A drone stands on four tubular legs that lean outward. Partway down, each is tied to a flat horizontal plate so that it can't spread on landing. This part makes the tie; 800 are needed a year.

- Datum: the point where the leg's axis crosses the level of the plate's underside.
- The leg is a thin-walled composite tube, 18 mm outside, leaning 20 degrees from upright, its foot away from the plate.
- The plate is 1.5 mm thick and 27 mm wide here. It ends 11.4 mm inboard of the datum and has a 3.2 mm hole 23.4 mm inboard.
- In a hard landing the leg pulls outward with about 0.4 kN.
- The leg is pushed through from below at assembly, then held without play and without local crushing.
- Used outdoors; low mass counts.

The plate is flat and the leg leans, so one of them has to give way in the part. The body stays flat, milled from 8 mm 6061 plate, and only the bore leans by 20 degrees. That takes one extra set-up on an angle plate.

The bore is 18.1 mm, so the leg slides in. A 1 mm slit and an M3 pinch screw then close it all round the tube, with no point load on the thin wall. Seen from above, the leaning bore takes up about 22 mm, so the ring is 25 mm long and keeps 1.4 mm of wall at its ends.

A tongue 14 mm wide reaches 38 mm inboard under the plate, with a tapped M3 hole at 23.4 mm. Two pockets, 6.5 mm deep, lighten it on either side of the screw and leave a 1.5 mm floor.

The part in build123d (millimetres):

```python
"""Leg collar. Lies flat under a wing of the brace plate; only its bore leans with the leg."""

import math
from build123d import *

M3 = 3
M3_CLEAR = 3.2
TUBE_PLAY = 0.1  # of a clamp's bore before it is pinched
CLAMP_WALL = 1.5
SLIT = 1
LUG_FILLET, POCKET_ROUND = 1.6, 2.6
LUG_RIM = 3.5  # from a pinch screw's axis to its lug's edge
PINCH_OFFSET = 4.5  # from a tube's skin to its pinch screw
LEG_D = 18
LEG_SPLAY = 20
LEG_Y = 116
LEG_CLAMP_D = LEG_D + 2 * CLAMP_WALL
LEG_LUG_W = 10
LEG_PINCH = LEG_D / 2 + PINCH_OFFSET
COLLAR_T, COLLAR_LENGTH, COLLAR_TONGUE, COLLAR_TONGUE_W = 8, 25, 38, 14
COLLAR_SCREW_Y = 135
COLLAR_POCKETS, COLLAR_POCKET_DEPTH = ((-36.5, -27), (-20, -13)), 6.5  # in the tongue, under the brace's wing
POST_LENGTH = 115
BRACE_T = 1.5
HANGING = (Align.CENTER, Align.CENTER, Align.MAX)


def nearest(sketch, *points):
    """The corners of a sketch that lie at these points."""
    return [sketch.vertices().sort_by_distance((*point, 0))[0] for point in points]


def between(x0, x1, y0, y1):
    """Corners of an upright rectangle."""
    return [(x0, y0), (x1, y0), (x1, y1), (x0, y1)]


COLLAR_Y = LEG_Y + (POST_LENGTH + BRACE_T) * math.tan(math.radians(LEG_SPLAY))  # the leg's axis under the brace
COLLAR_MID = COLLAR_T / 2 * math.tan(math.radians(LEG_SPLAY))


def rounded_box(x0, x1, y0, y1, radius):
    with BuildSketch() as box, Locations(((x0 + x1) / 2, (y0 + y1) / 2)):
        RectangleRounded(x1 - x0, y1 - y0, radius)
    return box.sketch


def collar_outline():
    with BuildSketch() as outline:
        with Locations((0, COLLAR_MID)):
            SlotOverall(COLLAR_LENGTH, LEG_CLAMP_D, rotation=90)
        Polygon(*between(-COLLAR_TONGUE_W / 2, COLLAR_TONGUE_W / 2, -COLLAR_TONGUE, 0), align=None)
        Polygon(*between(-LEG_PINCH - LUG_RIM, 0, COLLAR_MID - LEG_LUG_W / 2, COLLAR_MID + LEG_LUG_W / 2), align=None)
        fillet(nearest(outline, *((side * COLLAR_TONGUE_W / 2, -LEG_D / 2) for side in (1, -1)),
                       *((-LEG_D / 2, COLLAR_MID + side * LEG_LUG_W / 2) for side in (1, -1))), LUG_FILLET)
        fillet(outline.vertices().group_by(Axis.Y)[0] + outline.vertices().group_by(Axis.X)[0], 1)
    return outline.sketch


def collar_pockets():
    half = COLLAR_TONGUE_W / 2 - CLAMP_WALL
    return [rounded_box(-half, half, *span, POCKET_ROUND) for span in COLLAR_POCKETS]


outline, pockets = collar_outline(), collar_pockets()
with BuildPart() as collar:
    extrude(outline, -COLLAR_T)
    for pocket in pockets:
        extrude(pocket, -COLLAR_POCKET_DEPTH, mode=Mode.SUBTRACT)
    with Locations(Plane.XY.rotated((LEG_SPLAY, 0, 0))):
        Hole((LEG_D + TUBE_PLAY) / 2)
    with Locations((0, COLLAR_SCREW_Y - COLLAR_Y)):
        Hole(M3 / 2)
    with Locations(Plane.XZ.offset(-COLLAR_MID)), Locations((-LEG_PINCH, -COLLAR_T / 2)):
        Hole(M3 / 2, LEG_LUG_W)
        Cylinder(M3_CLEAR / 2, LEG_LUG_W, align=HANGING, mode=Mode.SUBTRACT)
        Box(LEG_CLAMP_D, 2 * COLLAR_T, SLIT, mode=Mode.SUBTRACT)

result = collar.part
```
